Carries a battery pack's return current from the circuit board back to a thermal fuse, past the ends of the cells. Datum: the fuse lead's axis, at the plane of the cells' end faces.

- Fuse lead: 1 mm diameter, ends 1.25 mm outside that plane, to be laser welded.
- Board top: 12.4 mm below the lead. Solder pad centred 58.4 mm forward, reaching 4.5 mm inside the plane, soldered from above.
- Other live strips and their paper cover fill the first 0.55 mm outside the plane; the housing wall is at 1.9 mm.
- A plus strip's upper edge lies 3.2 mm below the lead. A sense flex crosses over the channel 2.5 mm above the lead, from 8 to 19 mm forward. The roof is 3.7 mm above the lead, but from 55 mm forward it slopes down, to 1.7 mm at 60 mm.
- A shrunk sleeve, wall 0.2 mm, will cover the long run.
- 11.1 A for two minutes, with under 30 C of rise.
- 20,000 a year.

The channel is what decides here: 5.7 mm high between the plus strip and the flex, and 1.3 mm deep between paper and wall. For 11.1 A I want 2.4 mm2 of copper, which warms about 13 C in two minutes. A strip of 0.3 x 8 mm wouldn't fit the height. At 0.6 x 4 mm it does, and with its sleeve it is 4.4 mm high and 1.0 mm thick, which leaves about 0.3 mm under the flex and to the wall.

It is nickel-plated copper, blanked flat in a die. A 1.1 mm hole at the rear end takes the fuse's lead. From there it runs straight forward, turns down ahead of the cells and ends in a foot that lies on the pad, where solder and iron reach it from above. The bend's inner radius is one thickness, 0.6 mm.

The part in CadQuery (millimetres):

```python
"""Return strap, lying on its outer face.

The origin is on the fuse lead's axis, 1.35 mm outside the plane of the cells' end faces.
X points forward, Y to the roof and Z to the cells.
"""

from math import cos, radians, sin
import cadquery as cq

PLAY = 0.1
SPLIT = 6
CELL_D, CELL_L, CELL_PITCH, CELL_Z = 18.4, 65, 20, 11.7  # 18650
CELL_X = [11.2 + k * CELL_PITCH for k in range(3)]
CELL_END = CELL_L / 2
FUSE_D = 4
LEAD_D = 1
FUSE_ANGLE = 37
FUSE_R, LEAD_HOLE = (CELL_D + FUSE_D) / 2, LEAD_D + PLAY
FUSE_X, FUSE_Z = CELL_X[0] + FUSE_R * cos(radians(FUSE_ANGLE)), CELL_Z + FUSE_R * sin(radians(FUSE_ANGLE))
STRIP_T = 0.3
PAPER = 0.25
STRAP_T = 0.6
STRAP_W = 4
SLEEVE_T = 0.2
PLUS_Y = CELL_END + STRIP_T
STRAP_Y = PLUS_Y + PAPER + SLEEVE_T + STRAP_T
STRAP_X = 78.5
FOOT_Y = 28

STRAP_FOOT = (STRAP_W, STRAP_X - FUSE_X, FUSE_Z - SPLIT, STRAP_Y - FOOT_Y, STRAP_T)


def blank(width, reach, drop, t):
    """A flat piece that runs forward by reach and down to the bend, with a hole for the fuse's lead."""
    top, low = width / 2, -width / 2
    back, front = reach - width / 2, reach + width / 2
    end = 2 * t - drop
    return (
        cq.Workplane("XY")
        .polyline([(-width / 2, top), (-width / 2, low), (back, low), (back, end), (front, end), (front, top)])
        .close()
        .moveTo(0, 0)
        .circle(LEAD_HOLE / 2)
        .extrude(t)
        .edges("|Z and <X")
        .fillet(1.5)
        .edges("|Z and >X and >Y")
        .fillet(3)
        .edges(cq.selectors.NearestToPointSelector((back, low, t / 2)))
        .fillet(0.5)
    )


def footed(flat, width, reach, drop, foot, t):
    """A flat piece with its foot bent up."""
    bend_y, bend_z = 2 * t - drop, 2 * t
    diagonal = cos(radians(45))
    bent = (
        cq.Workplane("YZ", origin=(reach, 0, 0))
        .moveTo(bend_y, 0)
        .threePointArc((bend_y - 2 * t * diagonal, bend_z - 2 * t * diagonal), (-drop, bend_z))
        .lineTo(-drop, foot)
        .lineTo(t - drop, foot)
        .lineTo(t - drop, bend_z)
        .threePointArc((bend_y - t * diagonal, bend_z - t * diagonal), (bend_y, t))
        .close()
        .extrude(width / 2, both=True)
        .edges("|Y and >Z")
        .fillet(0.5)
    )
    return flat.union(bent)


width, reach, drop, foot, t = STRAP_FOOT
result = footed(blank(width, reach, drop, t), *STRAP_FOOT)
```
